A trainer quadcopter carries each motor on an arm clamped between two frame plates. Datum: craft axis x = 0, x outward along the arm, z = 0 on the lower plate.

- Plates at z = 0 and 20, rims from x = 33 to 42.3. M3 screws at x = 38, y = ±6. Both plates have a key 2.4 x 5 mm, 1.4 high, at x = 38.
- Motor axis x = 120. M2 x 6 screws from below on a 6 mm radius at 45, 135 and 225°, into a base 3 mm thick and 20.6 mm across its foot. The shaft ends 0.2 below the motor's face.
- Foot: M3 stud, 5 long, at x = 95.5, y = 4.5, in a knurled insert 4 mm across and 4 long, melted in.
- Speed controller, 25 x 18.6 mm, taped to a flat flank at y = 9, centred at x = 50, z = 9.4. Its triangular key, 7.2 wide and 5 high with rounded corners, points up at x = 57.5 from z = 2.3.
- Three 1.5 mm phase wires, two with round plugs 2.6 mm across and one with a flat plug 3.2 x 2 mm, run, protected, from controller to motor.
- Thrust 3.5 N; sideways knocks, in which it should bend before cracking.
- 480 a year, no tooling.

Knocks decide the material. Nylon PA12 bends where a filament print splits between layers, and sintering needs no mould or supports for a lattice with a tunnel in it.

The beam is 9 mm wide and 10 deep, with triangular windows between 2 mm chords. Thrust stresses the chords below 2 MPa. Sideways they yield at about 45 MPa x 54 mm³ / 70 mm = 35 N. One window takes the controller's key.

The root widens to 18 mm and fills the 20 mm between the plates. A window lightens it, so 5.2 mm posts round the screws carry the clamping force through. Pockets top and bottom take the keys with 0.2 mm of play.

Wires enter a lattice window and follow a way 5.4 x 2.8 mm over the foot's boss to the ramp before the motor. The entry is 3.6 mm high, so the last plug passes beside two wires.

The hole for the foot's insert is 3.7 mm. At 4 mm, as wide as the insert itself, it would leave the knurl nothing to grip.

The motor pad is 4.5 mm thick. With 1 mm counterbores, the M2 x 6 screws get 2.5 mm of thread. A 4 mm hole clears the shaft's end. The blend at the foot of the ramp is 1 mm, which ends 0.2 mm short of the motor. A 3 mm blend would run 0.6 mm under the motor and lift its edge by 0.07 mm.

CAD program (CadQuery, mm):

```python
"""Arm."""

import math
import cadquery as cq

BAY_H = 20
CORNER_R = 42.3  # craft axis to the plates' outer edge
BOLT_R = 38
BOLT_PITCH = 12
BOLT_HOLE = 3.2
INSERT_D, INSERT_HOLE = 4, 3.7  # the knurl melts its way into the difference
FOOT_INSERT_L = 4
KEY_L, KEY_W, KEY_H, KEY_PLAY = 5, 2.4, 1.4, 0.2  # keys that locate the arms
MOTOR_R = 120
ROOT_X, ROOT_CORNER = 34, 3.4
ROOT_WINDOW, ROOT_POST_D = (6, 15), 5.2
BEAM_W, BEAM_H, FLARE_BLEND = 9, 10, 8
CHORD = 2
LATTICE_X, LATTICE_PITCH, LATTICE_W, LATTICE_CORNER = 57.5, 15, 9, 0.6
GUSSET_L, GUSSET_RIB, GUSSET_BLEND = 9.7, 1.8, 1.6
RAMP_X, RAMP_BLEND = 103.6, 1  # a blend over 1.4 would run under the motor
PAD_T, PAD_HALF, PAD_NOSE, PAD_CORNER = 4.5, 9.4, 4.2, 4
PAD_RELIEF, PAD_HOLE, PAD_CBORE, PAD_CBORE_H = 4, 2.2, 4.4, 1
MOUNT_R, MOUNT_ANGLES = 6, (45, 135, 225)
FOOT_X = 95.5
WAY_W, WAY_H, WAY_Z = 5.4, 2.8, 6.6  # cable way over the foot; the plugs pass it one by one
ENTRY_X, ENTRY_END, ENTRY_W, ENTRY_Y, ENTRY_FLOOR = 80, 87.5, 4.6, 5.3, 4.4  # it starts in a window; the last plug passes beside two wires


def polar(r, angle):
    return r * math.cos(math.radians(angle)), r * math.sin(math.radians(angle))


def turned(x, y, angle):
    """The point (x, y) turned about the origin."""
    c, s = polar(1, angle)
    return x * c - y * s, x * s + y * c


MOUNTS = [polar(MOUNT_R, a) for a in MOUNT_ANGLES]


def span(x0, x1, y0, y1, z0, z1):
    """A box between those planes."""
    return cq.Workplane(origin=(x0, y0, z0)).box(x1 - x0, y1 - y0, z1 - z0, centered=False)


def lattice_window(x, rising):
    """The corners of a triangle between the chords, its apex at x."""
    base, apex = (CHORD, BEAM_H - CHORD) if rising else (BEAM_H - CHORD, CHORD)
    return [(x - LATTICE_W / 2, base), (x + LATTICE_W / 2, base), (x, apex)]


flat_side = cq.Plane.named("XZ", (0, BEAM_W, 0))
pad = lambda across, out: tuple(a + b for a, b in zip((MOTOR_R, 0), turned(out, across, -45)))
nose = [pad(-PAD_HALF, PAD_NOSE), pad(PAD_HALF, PAD_NOSE)]
neck, flare = pad(-PAD_HALF, -PAD_HALF), (CORNER_R + BEAM_W, 0)
ramp = [(RAMP_X, BEAM_H), (RAMP_X + BEAM_H - PAD_T, PAD_T)]

top = (CORNER_R, BEAM_W - GUSSET_RIB, BAY_H)
slope = (1 / GUSSET_L, -1 / (BEAM_W - GUSSET_RIB), 1 / (BAY_H - BEAM_H))
gusset = (
    cq.Workplane(flat_side)
    .polyline([(CORNER_R, BEAM_H), (CORNER_R + GUSSET_L, BEAM_H), (CORNER_R, BAY_H)])
    .close()
    .extrude(BEAM_W)
    .cut(cq.Workplane(cq.Plane(origin=top, normal=slope)).rect(100, 100).extrude(50))
)

arm = (
    cq.Workplane(flat_side)
    .polyline([(ROOT_X, 0), (MOTOR_R + 12, 0), (MOTOR_R + 12, PAD_T), ramp[1], ramp[0], (CORNER_R, BEAM_H), (CORNER_R, BAY_H), (ROOT_X, BAY_H)])
    .close()
    .extrude(3 * BEAM_W)
    .edges("|Y")
    .edges(cq.selectors.BoxSelector((ramp[0][0] - 1, -3 * BEAM_W, PAD_T - 1), (ramp[1][0] + 1, BEAM_W, BEAM_H + 1)))
    .fillet(RAMP_BLEND)
    .union(gusset)
)
arm = (
    arm.edges()
    .filter(
        lambda e: abs(e.Center().z - BEAM_H) < 0.01
        and CORNER_R - 0.01 < e.Center().x < CORNER_R + GUSSET_L + 0.01
        and -2 * BEAM_W + 1 < e.Center().y < BEAM_W - 0.01
    )
    .fillet(GUSSET_BLEND)
)

plan = (
    cq.Workplane("XY")
    .polyline([(ROOT_X, -BEAM_W), (CORNER_R, -BEAM_W), flare, neck, *nose, pad(PAD_HALF, PAD_HALF - BEAM_W * math.sqrt(2)), (ROOT_X, BEAM_W)])
    .close()
    .extrude(BAY_H)
)
for corner, radius in ((nose[0], PAD_CORNER), (nose[1], PAD_CORNER), (flare, FLARE_BLEND), (neck, 2)):
    nearest = cq.selectors.NearestToPointSelector((corner[0], corner[1], BAY_H / 2))
    plan = plan.edges("|Z").edges(nearest).fillet(radius)
plan = plan.edges("|Z and <X").fillet(ROOT_CORNER)
arm = arm.intersect(plan)

windows = (
    cq.Workplane(flat_side)
    .polyline([(CORNER_R + 0.5, CHORD), (CORNER_R + 6, CHORD), (CORNER_R + 2.2, BEAM_H - CHORD), (CORNER_R + 0.5, BEAM_H - CHORD)])
    .close()
    .polyline([(CORNER_R + 8.5, CHORD + 0.5), (CORNER_R + 12.5, BEAM_H - CHORD), (CORNER_R + 5, BEAM_H - CHORD)])
    .close()
)
for i in range(7):
    windows = windows.polyline(lattice_window(LATTICE_X + i * LATTICE_PITCH / 2, i % 2 == 0)).close()
windows = windows.extrude(3 * BEAM_W).edges("|Y").fillet(LATTICE_CORNER)
root_window = (
    cq.Workplane(flat_side)
    .center(ROOT_X, sum(ROOT_WINDOW) / 2)
    .rect(2 * (BOLT_R + 0.4 - ROOT_X), ROOT_WINDOW[1] - ROOT_WINDOW[0])
    .extrude(3 * BEAM_W)
    .edges("|Y")
    .fillet(1.5)
)
arm = arm.cut(windows).cut(root_window)

# boss for the foot's insert
foot = cq.Workplane(origin=(FOOT_X, BEAM_W / 2, 0))
arm = (
    arm.union(foot.box(2 * INSERT_D, BEAM_W - 1.6, WAY_Z - WAY_H / 2, centered=(True, True, False), combine=False))
    .cut(foot.circle(INSERT_HOLE / 2).extrude(FOOT_INSERT_L, combine=False))
    .cut(foot.circle(BOLT_HOLE / 2).extrude(WAY_Z, combine=False))
)

# way for the phase wires
low, high = WAY_Z - WAY_H / 2, WAY_Z + WAY_H / 2
arm = arm.cut(span(ENTRY_END, ramp[1][0], (BEAM_W - WAY_W) / 2, (BEAM_W + WAY_W) / 2, low, high))
arm = arm.cut(span(ENTRY_X, ENTRY_END + 1, ENTRY_Y - ENTRY_W / 2, ENTRY_Y + ENTRY_W / 2, ENTRY_FLOOR, high))

bolts = [(BOLT_R, -BOLT_PITCH / 2), (BOLT_R, BOLT_PITCH / 2)]
posts = cq.Workplane("XY").pushPoints(bolts).circle(ROOT_POST_D / 2).extrude(BAY_H)
bolt_holes = cq.Workplane("XY").pushPoints(bolts).circle(BOLT_HOLE / 2).extrude(BAY_H)
arm = arm.union(posts).cut(bolt_holes)  # the posts carry the screws' clamping force through the window

for z in (0, BAY_H):
    arm = arm.cut(
        cq.Workplane(origin=(BOLT_R, 0, z)).box(KEY_W + 2 * KEY_PLAY, KEY_L + 2 * KEY_PLAY, 2 * (KEY_H + KEY_PLAY))
    )

motor = cq.Workplane(origin=(MOTOR_R, 0, 0))
arm = (
    arm.cut(motor.circle(PAD_RELIEF / 2).extrude(PAD_T, combine=False))
    .cut(motor.pushPoints(MOUNTS).circle(PAD_HOLE / 2).extrude(PAD_T, combine=False))
    .cut(motor.pushPoints(MOUNTS).circle(PAD_CBORE / 2).extrude(PAD_CBORE_H, combine=False))
)

result = arm
```
